On a shooting rest, a filled bag is held by the flaps along two of its sides. This part presses one flap down on the deck.

- Deck threads: 1/4-20, in a row at 25.4 and 58.5 mm either side of centre. The inner pair also passes through the flap's own holes.
- The row lies 6.35 mm outside the bag's edge. The part must not cross that edge, and has 15.9 mm of room outwards from it.
- Deck length 177.8 mm.
- Button heads are 11.1 mm across.
- The bag drags with up to 30 N in any direction.
- Damp and dusty outdoor use; 2,000 a year.

A flat strip does the job, so the cheapest route is to laser cut it from 5 mm S235 plate, tumble off the edges, blacken it and oil it. The black finish holds off rust only while it is oiled, so the bar needs a wipe of oil after damp use. No tool is needed.

I make it 11.8 mm wide, centred on the screw row, so it fits either way round. Its inner edge runs 0.45 mm outside the bag's edge, and the 11.1 mm heads sit fully on it. The length of 132 mm leaves 7.5 mm beyond the outer screws.

The four holes are 6.8 mm, wider than the plate is thick, which suits the laser, and they give the screws some freedom. The same freedom, (6.8 - 6.35) / 2 = 0.22 mm, would let a 12.7 mm bar, whose inner edge runs right along the bag's edge, slip across it. The 0.45 mm covers that slip and leaves about 0.2 mm for the cutting, so the bar needn't be pushed outwards while the screws are tightened. Only 2.5 mm of metal is left on each side of a hole, which is enough for a part that is clamped flat. At 5 mm thick, the bar bends by about 0.01 mm between the inner screws under a spread 200 N, so it grips the whole flap. The corners have a 1.5 mm radius.

The model, in FreeCAD:

```python
"""Bag bar."""

import FreeCAD as App
import Part
from FreeCAD import Vector

INCH = 25.4
CLEAR_1_4 = 6.8
SLIDE_W = 3 * INCH
BAG_W, BAR_L, BAR_T, BAR_R, BAR_HOLES = 2 * INCH, 132, 5, 1.5, (-58.5, -INCH, INCH, 58.5)  # bag standard: 2 in base, flap holes 2 in apart
BAR_GAP = 0.45  # to the bag's edge; more than the bar can slip on its screws
BAR_W = (SLIDE_W - BAG_W) / 2 - 2 * BAR_GAP  # centred on the screw row

bar = Part.makeBox(BAR_L, BAR_W, BAR_T, Vector(-BAR_L / 2, -BAR_W / 2, 0))
upright = [e for e in bar.Edges if abs(e.tangentAt(e.FirstParameter).z) > 0.99]
bar = bar.makeFillet(BAR_R, upright)
holes = [Part.makeCylinder(CLEAR_1_4 / 2, BAR_T + 2, Vector(x, 0, -1)) for x in BAR_HOLES]
bar = bar.cut(holes)

result = bar
Part.show(result)
```
